Please design the rear closure of an oil-filled thruster motor. A compensator holds the oil just above sea pressure, down to 2,000 m.

The datum is the housing's rear face: 220 mm outside, 160 mm bore, four M8 threads on a 190 mm circle, at 45° to the vertical when the motor lies level. Windings begin 40 mm inside. The shaft's rear ball bearing, 62 mm outside and 16 mm wide, ends 15 mm inside the datum. Its outer ring must slide, with 0.4 mm of end float, and then take 2.4 kN of thrust toward the rear.

The closure also carries an M20 × 1.5 power connector with a 14 mm stem, a G 1/8 port for the compensator's hose, and an M8 bleed screw that is uppermost when the motor lies level. The connector's leads need room beside the bearing. Seven motors a vehicle, 28 a year.

With the oil balanced against the sea, depth puts no load on this piece. Bearing, seal and connections set its shape, and nearly all of that is round, so I turn it from 6061-T6 bar and anodise it.

A 20 mm flange matches the housing's 220 mm. A 15 mm spigot, 0.08 mm under the bore, centres it and holds one O-ring of 3 mm cord. The bearing's seat is bored into the same spigot in the same setting, so it runs true with the housing. It is 16.4 mm deep, the bearing plus its float. The thrust lands on a 4 mm wide shoulder of about 730 mm², at 3.3 MPa.

Connector and oil port both lie on a 58 mm radius, outside the bearing, where the full 35 mm of metal gives their threads depth. The bleed hole is opposite, at 70 mm, near the top of the oil. The four screw heads are counterbored 9 mm.

CAD program (CadQuery, mm):

```python
"""Motor back cap.

z = 0 is the cap's outer face, and z runs into the motor: the housing's rear face lies at z = 20.
x points up when the motor lies level.
"""

import math
import cadquery as cq

SCREWS = {8: (1.25, 6.8, 9, 13, 15, 6)}
PORT = dict(d=9.7, core=8.8, depth=8, way=5.5)  # G 1/8 oil port
MOTOR_PLUG = (20, 26, 20, 52)
MOTOR = dict(d=220, bore=160, cap=20, spigot=15, circle=190, gland=-58, end_float=0.4)
SHAFT_BEARING = (30, 62, 16)


def polar(radius, angle):
    return radius * math.cos(math.radians(angle)), radius * math.sin(math.radians(angle))


def holes(body, points, d, depth):
    """Holes that run up from the outer face."""
    return body.copyWorkplane(cq.Workplane("XY")).pushPoints(points).circle(d / 2).cutBlind(depth)


def groove(d, z, cord):
    """An O-ring's groove in a shaft or spigot: a fifth of squeeze."""
    return (
        cq.Workplane("XY", origin=(0, 0, z - cord * 2 / 3))
        .circle(d / 2 + 1)
        .circle(d / 2 - 0.8 * cord)
        .extrude(cord * 4 / 3)
    )


MOTOR_PORT = polar(MOTOR["gland"], -40)  # a compensator keeps the oil inside just above the sea's pressure
BACK_BLEED = (70, 0)


def make_motor_back_cap():
    spigot, top = MOTOR["bore"] / 2 - 0.04, MOTOR["cap"] + MOTOR["spigot"]
    seat, floor = SHAFT_BEARING[1] / 2, top - SHAFT_BEARING[2] - MOTOR["end_float"]  # H7: the outer ring slides, so the balls are never nipped

    # flange
    cap = (
        cq.Workplane("XY")
        .circle(MOTOR["d"] / 2)
        .extrude(MOTOR["cap"])
        .faces("<Z").edges().chamfer(4)
        .faces(">Z").edges().chamfer(1)
    )

    # spigot, with the bearing's seat and the relief below it
    cap = (
        cap.copyWorkplane(cq.Workplane("XY", origin=(0, 0, MOTOR["cap"])))
        .circle(spigot)
        .extrude(MOTOR["spigot"])
        .faces(">Z").workplane().circle(seat).cutBlind(floor - top)
        .faces(">Z").workplane().circle(seat - 4).cutBlind(floor - 2 - top)
        .faces(">Z").edges().chamfer(1)
    )
    cap = cap.cut(groove(MOTOR["bore"], MOTOR["cap"] + MOTOR["spigot"] / 2, 3))

    # sunk screws
    screws = [polar(MOTOR["circle"] / 2, 45 + 90 * k) for k in range(4)]
    cap = holes(cap, screws, SCREWS[8][4], 9)
    cap = holes(cap, screws, SCREWS[8][2], MOTOR["cap"])

    # cable gland
    cap = holes(cap, [(MOTOR["gland"], 0)], MOTOR_PLUG[0], top)

    # oil port
    cap = holes(cap, [MOTOR_PORT], PORT["d"], PORT["depth"])
    cap = holes(cap, [MOTOR_PORT], PORT["core"], PORT["depth"] + 3)
    cap = holes(cap, [MOTOR_PORT], PORT["way"], top)

    # bleed hole
    cap = holes(cap, [BACK_BLEED], 8, 12)
    cap = holes(cap, [BACK_BLEED], SCREWS[8][1], top)
    return cap


result = make_motor_back_cap()
```
